We need a reduction gear that serves twice in the same toy gearbox, as its first and its second step, so 100,000 a year for 50,000 toys.

It turns freely on a fixed 2 mm steel axle. A 10-tooth pinion of module 0.5, profile shift +0.3, drives it from 12.5 mm away at 4:1. It then drives a 40-tooth wheel, module 0.5, shift -0.3, also 12.5 mm away and again at 4:1. Measured along the axle from this gear's first face, the driving pinion covers 0 to 3 mm and the driven wheel lies at 3.0 to 5.4 mm. There is 6.2 mm of room in length.

The first one runs at 2,425 rpm. The second passes about 12 mN m in use, and up to 56 mN m for a moment when a child stalls the toy. It should be quiet and run with a little grease.

Both ratios and both centre distances are the same, so one compound gear fits both places and needs one mould: a 40-tooth wheel with a 10-tooth pinion on it, module 0.5.

The wheel is 2.4 mm wide, which leaves 0.6 mm to the driven wheel beside it. The whole gear is 6 mm long. Ten teeth are few, so the pinion has a shift of +0.3 for stronger roots, and the wheel -0.3, which keeps the centres at 12.5 mm. About 0.95 mm of material remains between the pinion's root and the 2.15 mm bore.

With a little grease, acetal runs quietly on steel and on itself. It is injection moulded with the gate on its face, away from the teeth.

At a stall the pinion's teeth carry 56 / 2.5 = 22 N over 2.4 mm of width. That is hard on so small a tooth, so I want it tested.

The model, in build123d:

```python
"""Fast gear."""

import math
from build123d import *

PIN_RUN = 2.15
FINE = 0.5
PINION_TEETH = 10
WHEEL_TEETH = 40
TOOTH_SHIFT = 0.3
WHEEL_W = 2.4
GEAR_L = 6


def toward(point, distance, degrees):
    return point[0] + distance * math.cos(math.radians(degrees)), point[1] + distance * math.sin(math.radians(degrees))


def polygon(points, r=0):
    face = Face(Wire.make_polygon([(*p, 0) for p in points]))
    face = face.fillet_2d(r, face.vertices()) if r else face
    return face if face.normal_at().Z > 0 else polygon(points[::-1], r)


def turned(profile, axis=Axis.Z):
    """A profile of (radius, z), or of (x, radius), revolved."""
    return Solid.revolve(Plane.XZ * (profile if isinstance(profile, Face) else polygon(profile)), 360, axis)


def teeth(module, count, shift):
    """Involute teeth of 20 degrees with backlash; the first points along x."""
    pitch_r, pressure = module * count / 2, math.radians(20)
    base_r, root_r, tip_r = pitch_r * math.cos(pressure), pitch_r + module * (shift - 1.25), pitch_r + module * (shift + (0.85 if shift > 0 else 1))
    involute = lambda r: math.tan(angle := math.acos(min(base_r / r, 1))) - angle
    half = lambda r: math.degrees((math.pi / 2 + 2 * shift * math.tan(pressure) - 0.08) / count + involute(pitch_r) - involute(r))
    low = max(base_r, root_r)
    flank, edges = [low, (low + tip_r) / 2, tip_r], []
    for k in range(count):
        at = lambda r, side, step=0: toward((0, 0), r, (k + step) * 360 / count + side * half(r))
        edges += [Edge.make_three_point_arc(*(at(r, -1) for r in flank)), Edge.make_line(at(tip_r, -1), at(tip_r, 1)), Edge.make_three_point_arc(*(at(r, 1) for r in flank[::-1]))]
        gap = [at(low, 1), at(root_r, 1), at(root_r, -1, 1), at(low, -1, 1)] if low > root_r else [at(low, 1), at(low, -1, 1)]
        edges += [Edge.make_line(a, b) for a, b in zip(gap, gap[1:])]
    return Face(Wire(edges))


def bore(d, start, end):
    """A bore with a lead-in at its start."""
    way = math.copysign(1, end - start)
    add(turned([(0, start), (d / 2 + 0.3, start), (d / 2, start + way * 0.3), (d / 2, end), (0, end)]), mode=Mode.SUBTRACT)


module = FINE
length = GEAR_L
bore_d = PIN_RUN

with BuildPart() as gear:
    extrude(teeth(FINE, WHEEL_TEETH, -TOOTH_SHIFT), WHEEL_W)
    extrude(Pos(0, 0, WHEEL_W) * teeth(module, PINION_TEETH, TOOTH_SHIFT), length - WHEEL_W)
    bore(bore_d, 0, length)

result = gear.part
```
